This frame carries the drum and drive of a cement mixer and sits on a wheeled lower frame. Lengths run back from the roller line, heights from the floor.

- **Lower frame:** two 26.9 mm tubes, 295 mm either side of the middle, tops at 388 mm, straight from 10 to 490 mm back. The frames must separate with spanners.
- **Drive plate:** 600 × 236 mm, its rear face 497 mm back, from 700 to 936 mm high. It brings 570 N, centred 50 mm behind that face, and a 620 N m stall torque about the drum's axis.
- **Cross member:** at the roller line, carrying 1,790 N.
- **Handles:** 22 mm tubes, fixed behind the plate's supports between 545 and 700 mm high.

The drum sweeps a 341 mm radius about an axis at 855 mm, ending 441 mm back. Keep within 150 mm ahead of the roller line, to leave room for a tub. 2,000 a year, outdoors.

One tube does the whole job: up one post, along a rail, across a front bow and back the same way. It is 31.75 × 2 mm S235, bent on a CNC bender at 64 mm radius, with no joints to weld in the main loop.

The rails lie directly on the lower tubes, at 404 mm to their centres, so U-bolts can clamp tube on tube. The posts stand 513 mm back, which puts their front faces against the drive plate, and rise to 968 mm.

Stall torque pushes one post down and pulls the other up with 620 / 0.59 = 1,050 N, 64 mm behind a clamp at the end of the rail's straight. Half the plate's 570 N acts 98 mm behind that clamp. Together they make 95 N m on 1,309 mm³, or 73 MPa.

The bow's front face is 115 mm ahead of the roller line. The frame is powder coated after its attachments are welded on.

The model, in CadQuery:

```python
"""Upper frame. x runs back from a point 253 mm behind the roller line, z up from the floor."""

import cadquery as cq

UPPER_D = 31.75
TUBE_WALL = 2
UPPER_R = 64
RAIL_Y, RAIL_Z, BOW_X, POST_X, POST_TOP = 295, 404, -352, 260, 968


def both_sides(path):
    return path + [(x, -y, z) for x, y, z in reversed(path)]


UPPER_PATH = both_sides([(POST_X, -RAIL_Y, POST_TOP), (POST_X, -RAIL_Y, RAIL_Z), (BOW_X, -RAIL_Y, RAIL_Z)])

centre = cq.Wire.makePolygon([cq.Vector(*p) for p in UPPER_PATH]).fillet(UPPER_R)

result = (
    cq.Workplane("XY", origin=UPPER_PATH[0])
    .circle(UPPER_D / 2)
    .circle(UPPER_D / 2 - TUBE_WALL)
    .sweep(centre)
)
```
